This part joins a drone's arm to its motor pod. Measure from the pod's vertical axis, along the arm. The pod's waist is 46 mm in diameter and 42 mm high between two flanges, each 2 mm thick where M3 screws pass, 24 mm along and 14 mm to either side. The arm's spar is a 28 mm aluminium tube with a 1 mm wall. It ends at 66 mm and has 4.1 mm cross holes at 74 mm. A 1.5 mm plastic skin of 38 mm outside diameter ends at 82 mm and must be bonded on flush. Seven leads come out of the spar and spread into the pod. The rotors lift with up to 71 N on the pod's axis. Outdoor use; 600 a year.

The stub is round and the foot is not, so I turn the part from 6061-T6 and then mill the foot, before anodising.

The foot is 41.9 mm high, 0.1 less than the waist, and is hollowed to 46.1 mm so that it wraps the pod. Two M3 threads above and two below, 9 mm deep, hold it between the flanges.

The stub is 38 mm, level with the skin. From 82 mm it steps down to a 34.7 mm spigot, 10 mm long, which leaves 0.15 mm for glue under the skin. The spar enters a 28.2 mm seat by 26 mm. Three M4 threads at 74 mm, on spot faces, back up the bond.

Inboard of the seat the bore opens to 33 mm, so the leads can spread. The wall there is 2.5 mm. At 64 mm from the axis the lift gives 4.5 N m, only 2 MPa, so the skin and leads set the size and not strength.

The model, in OpenSCAD:

```openscad
// Arm socket. Its foot lies on the barrel's waist between the flanges; its stub takes the spar and the skin.

$fn = 96;
eps = 0.01;

ARM_D = 38;
STUB = 82;
SPAR_D = 28;
WAIST_D = 46;
POD_H = 68;
WAIST_H = 42;
FOOT_X = [14, 31];
FOOT_Y = 24;
FOOT_SCREW = [24, 14];
FOOT_BLEND = [[31, 20], [24.5, 33]];
SOCKET_BORE = 33;    // wide bore
SOCKET_FLOOR = 64;   // where it ends
SPIGOT_D = 34.7;     // spigot's diameter
SPIGOT_L = 10;       // and length
SPAR_SCREW_X = 74;   // place of the spar's screws
SPOT = [10, 0.8];    // their spot faces' diameter and depth
THREAD_DEPTH = 9;
SOCKET_SHOULDER = STUB;
SPAR_SEAT = SPAR_D + 0.2;
SOCKET_END = SOCKET_SHOULDER + SPIGOT_L;

r = ARM_D / 2;
seat = SPAR_SEAT / 2;
shoulder = SOCKET_SHOULDER;

// Turns a profile of [x, radius] points about the x axis
module revolve_x(points) {
    rotate([0, 90, 0])
        rotate_extrude()
            polygon([for (p = points) [p[1], p[0]]]);
}

module body() {
    intersection() {
        revolve_x([
            [FOOT_X[0], 0], [SOCKET_END, 0],
            [SOCKET_END, SPIGOT_D / 2 - 1], [SOCKET_END - 1, SPIGOT_D / 2],
            [shoulder, SPIGOT_D / 2], [shoulder, r], [FOOT_X[1], r],
            FOOT_BLEND[0], FOOT_BLEND[1], [FOOT_X[0], FOOT_BLEND[1][1]]
        ]);
        cube([3 * SOCKET_END, 2 * FOOT_Y, WAIST_H - 0.1], center = true);
    }
}

module bore() {
    revolve_x([
        [0, 0], [SOCKET_END + eps, 0],
        [SOCKET_END + eps, seat + 0.6], [SOCKET_END, seat + 0.6],
        [SOCKET_END - 0.6, seat], [SOCKET_FLOOR, seat],
        [SOCKET_FLOOR, SOCKET_BORE / 2], [0, SOCKET_BORE / 2]
    ]);
}

module foot_screws() {
    for (turn = [0, 180], y = [-1, 1] * FOOT_SCREW[1])
        rotate([turn, 0, 0])
            translate([FOOT_SCREW[0], y, WAIST_H / 2 - THREAD_DEPTH])
                cylinder(r = 1.5, h = THREAD_DEPTH);
}

module spar_screws() {
    for (turn = [0, 90, -90])
        translate([SPAR_SCREW_X, 0, 0])
            rotate([turn, 0, 0])
                translate([0, 0, ARM_D / 2 - SPOT[1]]) {
                    cylinder(d = SPOT[0], h = 5);
                    translate([0, 0, -10])
                        cylinder(r = 2, h = 10 + eps);
                }
}

difference() {
    body();
    bore();
    cylinder(r = WAIST_D / 2 + 0.05, h = POD_H, center = true);
    foot_screws();
    spar_screws();
}
```
